The column guides the rising post of a screw jack. Heights are from the top face of the gear housing below, which has an 84 mm bore and four M6 threads on a circle of 97. A bronze nut of 51.9 slides inside, under a stem flange of 51 whose top travels from 13 to 113 and must stop there. Above that, the 30 mm stem runs in a bush of 34 x 15 and a wiper of 38 x 4. A load pad rests on the column at 132 when down; its skirt, 72 inside, hangs 3 lower.

A 6 mm pin on the stem reaches 36 from the axis, travels from height 7 to 107 and must not let the stem turn. An 8 mm switch points at each end of its travel from 37 out. Side force at the pad is about 500 N. We need 160 a year, greased at assembly and again in service.

The nut slides in this part, so I choose ductile iron, which runs well against greased bronze, and turn it from continuous-cast bar. The guide bore of 52 and the bush seat of 34 are cut in one chucking, so that stem and nut share an axis.

The bore ends at 113; its shoulder meets the stem's flange and stops the lift. The bush and wiper fill the last 19 mm, to a top at 132. The outside is 64, which leaves a 6 mm wall and 4 mm inside the pad's skirt.

A flange of 110 x 8 takes the four screws, and a spigot 3 long centres it in the housing. A milled slot 6.3 wide holds the pin against turning. It is 0.65 longer than the pin's travel at each end, so the pin never becomes the stop. The lower switch lies at the flange's height, so a notch 14 wide is milled there for it.

The part in FreeCAD (millimetres):

```python
"""Jack column. Z is up from the floor: the gear housing's top face, from which heights are given, lies at z = 94."""

import math
import FreeCAD as App
import Part
from FreeCAD import Vector

STROKE = 100
FIT = 0.04
JACK_TOP = 94
WHEEL_ROOM = 84
GUIDE_BORE = 52
NUT_Z = (71, 95)
STEM_FLANGE = 12
COLUMN_D, COLUMN_FLANGE, COLUMN_FLANGE_T, COLUMN_PCD, COLUMN_SPIGOT = 64, 110, 8, 97, 3
BUSH = (30, 34, 15)
WIPER = (30, 38, 4)
GUIDE_SLOT = 6.3
SWITCH_NOTCH = 14
STEM_FLANGE_TOP = NUT_Z[1] + STEM_FLANGE
GUIDE_TOP, GUIDE_PIN_Z = STEM_FLANGE_TOP + STROKE, NUT_Z[1] + STEM_FLANGE / 2
COLUMN_TOP = GUIDE_TOP + BUSH[2] + WIPER[2]


def polar(d, count, start=0):
    return [(d / 2 * math.cos(math.radians(start + 360 * k / count)), d / 2 * math.sin(math.radians(start + 360 * k / count))) for k in range(count)]


def broken(points):
    """A closed outline in which a point with a third value is chamfered by that much."""
    out = []
    for k, point in enumerate(points):
        if len(point) == 2:
            out.append(point)
            continue
        for other in (points[k - 1], points[(k + 1) % len(points)]):
            share = point[2] / math.dist(point[:2], other[:2])
            out.append((point[0] + (other[0] - point[0]) * share, point[1] + (other[1] - point[1]) * share))
    return out


def half_section(points):
    """What is revolved about Z: points are (radius, z)."""
    outline = [Vector(r, 0, z) for r, z in broken(points)]
    return Part.Face(Part.makePolygon(outline + outline[:1]))


CLEAR = {3: 3.4, 4: 4.5, 5: 5.5, 6: 6.6, 8: 9, 10: 11}
COLUMN_FOOT, COLUMN_SHOULDER = JACK_TOP - COLUMN_SPIGOT, JACK_TOP + COLUMN_FLANGE_T
COLUMN = [((WHEEL_ROOM - FIT) / 2, COLUMN_FOOT, 0.5), ((WHEEL_ROOM - FIT) / 2, JACK_TOP), (COLUMN_FLANGE / 2, JACK_TOP, 0.5), (COLUMN_FLANGE / 2, COLUMN_SHOULDER, 0.5), (COLUMN_D / 2, COLUMN_SHOULDER),
          (COLUMN_D / 2, COLUMN_TOP, 0.5), (WIPER[1] / 2, COLUMN_TOP, 0.3), (WIPER[1] / 2, COLUMN_TOP - WIPER[2]), (BUSH[1] / 2, COLUMN_TOP - WIPER[2], 0.3), (BUSH[1] / 2, GUIDE_TOP),
          (GUIDE_BORE / 2, GUIDE_TOP), (GUIDE_BORE / 2, COLUMN_FOOT, 1)]

column = half_section(COLUMN).revolve(Vector(0, 0, 0), Vector(0, 0, 1), 360)

for x, y in polar(COLUMN_PCD, 4, 45):
    column = column.cut(Part.makeCylinder(CLEAR[6] / 2, COLUMN_TOP, Vector(x, y, 0)))

r = GUIDE_SLOT / 2
low = GUIDE_PIN_Z - 0.5
high = GUIDE_PIN_Z + STROKE + 0.5
slot = Part.Wire([
    Part.LineSegment(Vector(0, r, low), Vector(0, r, high)).toShape(),
    Part.Arc(Vector(0, r, high), Vector(0, 0, high + r), Vector(0, -r, high)).toShape(),
    Part.LineSegment(Vector(0, -r, high), Vector(0, -r, low)).toShape(),
    Part.Arc(Vector(0, -r, low), Vector(0, 0, low - r), Vector(0, r, low)).toShape(),
])
column = column.cut(Part.Face(slot).extrude(Vector(-COLUMN_FLANGE, 0, 0)))

# room for the lower limit switch
notch = Part.makeBox(COLUMN_FLANGE - COLUMN_D / 2 - 1, SWITCH_NOTCH, COLUMN_SHOULDER, Vector(-COLUMN_FLANGE, -SWITCH_NOTCH / 2, 0))
notch = notch.makeFillet(5, [e for e in notch.Edges if e.BoundBox.ZLength > COLUMN_SHOULDER / 2])
column = column.cut(notch)

result = column
Part.show(result)
```
